The hood is the front and head of a visitor robot, with an animal's face over a portrait screen. Heights are from the floor, other sizes from the robot's centre.

- The base's cover ends at 303 high; just below its rounded top edge it reaches 285 ahead and is about 472 wide.
- Display: picture 268 × 476, outside 298 × 504, centred at 675, its glass 225.5 ahead. A gasket squeezed to 4.5 mm lies between.
- Frame screws meet blocks bonded inside, 210 to each side at 400, 630 and 860, and one in the middle at 1,204.
- Face: two lenses of 120 at 87 to each side, 1,050 high; a camera button of 62 at 983; a microphone button of 20 at 1,047; speakers 158 to each side at 975.
- Loads: a 141 N push at 1,100; a 50 N finger on a lens. No sharp corners.
- It comes off forward.
- 200 a year.

A shell about 920 mm high at 200 a year rules out an injection mould. It is vacuum formed from 6 mm ABS sheet, which thins to a wall of about 3 mm, and is then routed. The back is open, so the shell leaves its tool and slides off the frame forward.

The screen lies in a recess about 50 deep. Its sides flare by 16 to 43° for release. The window is 286 × 492, which shows 8 to 9 mm of border and leaves a 6 mm land for the gasket. Only 3.7 to 4.7 mm of that is flat at the back; the rest rounds away by up to 0.4 mm, which the gasket takes up, as it is squeezed by 1.5 mm.

Each lens has a closed dish, 123 across and 11 deep, with a 55° flare. A finger presses the lens on to the dish's floor, and the head stays shut. The two buttons get round holes with 0.15 mm of play all round. Three slots, 3 mm wide, let sound out of each cheek.

The visor's rear corner, about 1,090 high, is at a child's eye level and is rounded by 8. The two lower rear corners, 304.5 high, would otherwise be sharp points of about 65°, which the brief forbids, so both are rounded by 5.

The model, in CadQuery:

```python
"""Hood."""

import math
import cadquery as cq

WIDTH = 489
DEPTH = 588
CROWN, CORNER, SIDE_DRAFT = 660, 155, 3  # the plan: radii of the ends and corners; the sides taper toward the front
WALL = 3
GLUE = 0.15
HOOD_Z, HOOD_INSET = 304.5, 9
CHEEK_Z, CHEEK_FRONT, CHEEK_CROWN, CHEEK_CORNER = 910, 282, 400, 110  # the section at the cheeks, where the head begins
HEAD_CROWN, HEAD_CORNER = 260, 160  # toward the top the sections become those of a ball
POLE_Y, POLE_Z, FULL_X, FULL_Y = 125, 1231, 2.35, 2.3
RIM = [(-22, HOOD_Z), (-44, 360), (-57, 460), (-65, 650), (-59, 850), (-33, 980), (20, 1046), (106, 1090)]  # y, z of the hood's rear edge
VISOR_LEAN, VISOR_RUN, VISOR_R = 30, 160, 8  # from there the visor's edge runs straight to the crown
HEEL_R = 5  # the lower rear corners
SCREEN_Y = -233
SCREEN_Z = 675
WINDOW = (286, 492)
WINDOW_R = 7
RECESS_LAND, RECESS_SIDE, RECESS_BROW, RECESS_CHIN, RECESS_R, RECESS_LIP = 6, 35, 16, 43, 4, 14
EYE_X, EYE_Z, EYE_D = 87, 1050, 120
DISH_D, DISH_DEPTH, DISH_FLARE, DISH_ROOT, DISH_LIP = EYE_D + 3, 11, 55, 3, 6  # each eye lies in a flat dish, which flares enough to leave the tool
NOSE_Z = 983
NOSE_D = 62
SPOT_Z = 1047
SPOT_D = 20
WHISKER_Z, WHISKER_W, WHISKERS = 953, 3, [(154, 194, 1002), (167, 193, 986), (179, 192, 969)]  # x of the foot; x, z of the tip
UP = (0, 0, 1)
SIDES = (-1, 1)


def sin(degrees):
    return math.sin(math.radians(degrees))


def cos(degrees):
    return math.cos(math.radians(degrees))


def tan(degrees):
    return math.tan(math.radians(degrees))


def plan_sizes(inset):
    return WIDTH / 2 * cos(SIDE_DRAFT) - inset, DEPTH / 2 - inset, CROWN - inset, CORNER - inset


def corner_of(side, front, crown, corner):
    """The centre of the front right corner's arc, and the angle at which that arc leaves the crown."""
    angle = math.degrees(math.asin((side - corner + (crown - front) * sin(SIDE_DRAFT)) / (crown - corner))) - SIDE_DRAFT
    return (crown - corner) * sin(angle), crown - front - (crown - corner) * cos(angle), angle


def hood_section(side, front, crown, corner, count=16):
    """Points at even steps round one level section of the hood, from its left rear edge to its right."""
    x, y, angle = corner_of(side, front, crown, corner)
    last = 90 - SIDE_DRAFT
    first, second = math.radians(angle) * crown, math.radians(last - angle) * corner
    run, points = first + second + (POLE_Y - y + corner * cos(last)) / sin(last), []
    for s in (run * k / count for k in range(count + 1)):
        a, b, straight = math.degrees(s / crown), min(angle + math.degrees((s - first) / corner), last), max(s - first - second, 0)
        points.append((crown * sin(a), crown - front - crown * cos(a)) if s < first else (x + corner * sin(b) + straight * cos(last), y - corner * cos(b) + straight * sin(last)))
    return [(-x, y) for x, y in points[:0:-1]] + points


def hood_rows():
    """Level rows of points: the trunk grows rounder from the base's outline to the cheeks, and the head closes over them."""
    low = plan_sizes(HOOD_INSET)
    cheek, head = (low[0], CHEEK_FRONT, CHEEK_CROWN, CHEEK_CORNER), (low[0], CHEEK_FRONT, HEAD_CROWN, HEAD_CORNER)
    between = lambda first, second, t: hood_section(*(a + (b - a) * t for a, b in zip(first, second)))
    rows = [[cq.Vector(x, y, HOOD_Z + (CHEEK_Z - HOOD_Z) * k / 14) for x, y in between(low, cheek, sin(90 * k / 14))] for k in range(-1, 14)]
    for angle in range(0, 85, 6):
        rise = sin(angle) / (sin(angle) ** FULL_X + cos(angle) ** FULL_X) ** (1 / FULL_X)
        across, along = ((1 - rise ** full) ** (1 / full) for full in (FULL_X, FULL_Y))
        rows.append([cq.Vector(x * across, POLE_Y + (y - POLE_Y) * along, CHEEK_Z + (POLE_Z - CHEEK_Z) * rise) for x, y in between(cheek, head, sin(90 * rise) ** 2)])
    return rows


def skin_of(body):
    return max(body.Faces(), key=lambda face: face.Area())


def hood_body(depth):
    """The solid under the hood's surface, or depth below it."""
    rows = hood_rows()
    if depth:
        skin = skin_of(hood_body(0))
        inner = [[p - skin.normalAt(p) * depth for p in row] for row in rows]
        for k in (0, -1):
            level = inner[k][len(inner[k]) // 2].z
            inner[k] = [cq.Vector(p.x, p.y, level) for p in inner[k]]
        rows = [[cq.Vector(row[0].x, POLE_Y, row[0].z), *row[1:-1], cq.Vector(row[-1].x, POLE_Y, row[-1].z)] for row in inner]
    arches = [cq.Edge.makeSpline(row, parameters=list(range(len(row)))) for row in rows]
    return cq.Solid.makeLoft([cq.Wire.assembleEdges([arch, cq.Edge.makeLine(arch.endPoint(), arch.startPoint())]) for arch in arches])


BODY = hood_body(0)


def screen_recess(more):
    """The hollow that the screen lies in, grown by more."""
    sections = []
    for depth in (-more, 80):
        side, brow, chin = (RECESS_LAND + depth * tan(a) + more / cos(a) for a in (RECESS_SIDE, RECESS_BROW, RECESS_CHIN))
        section = (
            cq.Sketch()
            .rect(WINDOW[0] + 2 * side, WINDOW[1] + brow + chin)
            .vertices()
            .fillet(WINDOW_R + RECESS_LAND + more / cos(RECESS_SIDE) + depth * tan(RECESS_SIDE))
        )
        sections.append(section.moved(cq.Location(cq.Vector(0, (brow - chin) / 2, depth))))
    return (
        cq.Workplane("XZ", origin=(0, SCREEN_Y, SCREEN_Z))
        .placeSketch(*sections)
        .loft(ruled=True)
        .faces(">Y")
        .edges()
        .fillet(RECESS_R + 2 * more / WALL)
    )


def eye_dish(more):
    """The hollow that an eye lies in, grown by more; z = 0 touches the face."""
    r, floor = DISH_D / 2 + more * tan(45 - DISH_FLARE / 2), -DISH_DEPTH - more
    cone = cq.Solid.makeCone(r, r + (2 - floor) * tan(DISH_FLARE), 2 - floor, cq.Vector(0, 0, floor))
    return cq.Workplane(obj=cone).faces("<Z").edges().fillet(DISH_ROOT + more)


def hood_skin(depth):
    dish = eye_dish(depth).val()
    hood = cq.Workplane(obj=hood_body(depth)).cut(screen_recess(depth))
    hood = hood.newObject(skin_of(hood.val()).innerWires()[0].Edges()).fillet(RECESS_LIP - depth)
    for eye in eye_seats():
        hood = hood.cut(cq.Workplane(obj=dish.moved(eye.location)))
    rims = sorted(skin_of(hood.val()).innerWires(), key=lambda rim: rim.Center().z)[1:]
    return hood.newObject([edge for rim in rims for edge in rim.Edges()]).fillet(DISH_LIP - depth)


def hit(body, x, z):
    """Where a ray from inside leaves the body at its front."""
    ray = cq.Edge.makeLine(cq.Vector(x, 0, z), cq.Vector(x, -DEPTH, z))
    return min((v.Center() for v in ray.intersect(body).Vertices()), key=lambda p: p.y)


def seat(x, z):
    """The plane that touches the face at this x and z."""
    point = hit(BODY, x, z)
    normal = skin_of(BODY).normalAt(point)
    return cq.Plane(point, cq.Vector(*UP).cross(normal), normal)


def eye_seats():
    return [seat(s * EYE_X, EYE_Z) for s in SIDES]


def face_fittings():
    return [(seat(0, NOSE_Z), NOSE_D), (seat(0, SPOT_Z), SPOT_D)]


def whiskers(side):
    """The ends of one cheek's speaker slots, seen along the eye's axis."""
    eye = seat(side * EYE_X, EYE_Z)
    return [[eye.toLocalCoords(seat(side * x, z).origin) for x, z in ((foot, WHISKER_Z), tip)] for foot, *tip in WHISKERS]


RIM_PLANE = cq.Plane((WIDTH / 2 - HOOD_INSET - 4, 0, 0), (-sin(SIDE_DRAFT), cos(SIDE_DRAFT), 0), (cos(SIDE_DRAFT), sin(SIDE_DRAFT), 0))
CREST = RIM[-1][0] - VISOR_RUN * sin(VISOR_LEAN), RIM[-1][1] + VISOR_RUN * cos(VISOR_LEAN)


def hood_side():
    """What the hood is trimmed to, seen from the side. The visor's corner is at a child's eye height, so it is rounded; so is the sharp lower one."""
    visor, heel = (RIM_PLANE.toWorldCoords(corner).toTuple() for corner in (RIM[-1], RIM[0]))
    return (
        cq.Workplane(RIM_PLANE)
        .workplane(offset=-WIDTH)
        .spline(RIM)
        .lineTo(*CREST)
        .lineTo(-DEPTH, CREST[1])
        .lineTo(-DEPTH, HOOD_Z)
        .close()
        .extrude(2 * WIDTH)
        .edges(cq.selectors.NearestToPointSelector(visor))
        .fillet(VISOR_R)
        .edges(cq.selectors.NearestToPointSelector(heel))
        .fillet(HEEL_R)
    )


def hood_trim():
    half = cq.Workplane().box(WIDTH, 6 * DEPTH, 6 * DEPTH, centered=(False, True, True))
    return hood_side().intersect(half).mirror("YZ", union=True)


outer, inner, trim, fittings = hood_skin(0), hood_skin(WALL), hood_trim(), face_fittings()
slots = [(eye, whiskers(s)) for eye, s in zip(eye_seats(), SIDES)]

openings = cq.Workplane("XZ", origin=(0, SCREEN_Y, SCREEN_Z)).box(*WINDOW, 20).edges("|Y").fillet(WINDOW_R)
for plane, d in fittings:
    openings = openings.union(cq.Workplane(plane).cylinder(40, d / 2 + GLUE))
for plane, ends in slots:
    for a, b in ends:
        length, angle = math.hypot(b.x - a.x, b.y - a.y), math.degrees(math.atan2(b.y - a.y, b.x - a.x))
        openings = openings.union(
            cq.Workplane(plane)
            .pushPoints([((a.x + b.x) / 2, (a.y + b.y) / 2)])
            .slot2D(length + WHISKER_W, WHISKER_W, angle)
            .extrude(-70)
        )

result = outer.intersect(trim).cut(inner).cut(openings)
```
